Status lamps of a network card sit under its board, but must be seen at the front. One of these parts serves each of four ports, so 240,000 are needed a year.

Sizes in mm, y back from the face, z up from the face's lower edge:
- The lamp shines downward. Its middle is at y 8.7, and its lens at z 5.2.
- The opening in the plastic face is 3 wide and 2 high, z 2.6 to 4.6, and narrows by 1 degree a side toward the front.
- Behind the opening is a pocket 6.2 wide and 2.2 high, y 1.5 to 2.5. A steel wall with a 3.6 wide slot closes it at y 2.5, from z 4.0 up. Below that the wall bends back into a floor, z 2.2 to 3.2, and the slot runs on through the floor to y 10.
- It must stay put when a finger presses on the face or the card is shaken.

The light has to turn once, from downward to forward. A 45 degree face at the rear end does this without a coating: in polycarbonate total reflection starts at about 39 degrees (sin⁻¹ of 1/1.585).

The bar is 3 x 2 mm and 9.7 mm long, so the slanted face lies centred under the lamp. A pad rises 0.3 mm toward the lens and leaves 0.3 mm of air.

The front wedges in the narrowing opening. Two lugs, 1 mm out on each side, sit in the pocket. The steel wall overlaps each by 0.7 mm, over the top 0.6 mm of its height, so a finger cannot push the guide in.

It is injection moulded in clear PC, parted along the top of the bar with draft below. The gate is at a lug, where its mark is out of the light's path.

The model, in FreeCAD:

```python
"""Light guide. A 45 degree mirror turns the light of an LED under the board toward the face.
z = 0 is the guide's underside, 2.6 above the face's lower edge; y = 0 is the face"""

import math

import FreeCAD as App
import Part
from FreeCAD import Vector

WALL_Y = 2.5
DRAFT = 1
GUIDE_W = 3
GUIDE_H = 2
GUIDE_LUG, GUIDE_RISE, LED_Y = 1, 0.3, 8.7

end = LED_Y + GUIDE_H / 2


def outline(inset):
    """Corners of the guide with its two lugs, drawn in by inset on every side"""
    x = GUIDE_W / 2 - inset
    lug_x = x + GUIDE_LUG
    y0, y1 = inset, end - inset
    lug_y0, lug_y1 = WALL_Y - GUIDE_LUG + inset, WALL_Y - inset
    right = [(x, y0), (x, lug_y0), (lug_x, lug_y0), (lug_x, lug_y1), (x, lug_y1), (x, y1)]
    return right + [(-px, py) for px, py in reversed(right)]


def wire(corners, z):
    """Closed polygon through the corners at height z"""
    return Part.makePolygon([Vector(x, y, z) for x, y in corners + corners[:1]])


bottom = wire(outline(GUIDE_H * math.tan(math.radians(DRAFT / 2))), 0)
top = wire(outline(0), GUIDE_H)
guide = Part.makeLoft([bottom, top], True, True)

mirror = Part.Face(
    Part.makePolygon(
        [
            Vector(-GUIDE_W, end - GUIDE_H, 0),
            Vector(-GUIDE_W, end, 0),
            Vector(-GUIDE_W, end, GUIDE_H),
            Vector(-GUIDE_W, end - GUIDE_H, 0),
        ]
    )
).extrude(Vector(2 * GUIDE_W, 0, 0))

# the wedge narrows along its y, which is then turned up to z
x, y = GUIDE_W / 2, GUIDE_H / 2
inset = GUIDE_RISE * math.tan(math.radians(DRAFT))
rise = Part.makeWedge(
    -x, 0, -y, -y + inset, -x + inset,
    x, GUIDE_RISE, y, y - inset, x - inset,
)
rise.rotate(Vector(0, 0, 0), Vector(1, 0, 0), 90)
rise.translate(Vector(0, LED_Y, GUIDE_H))

result = guide.cut(mirror).fuse(rise)
Part.show(result)
```
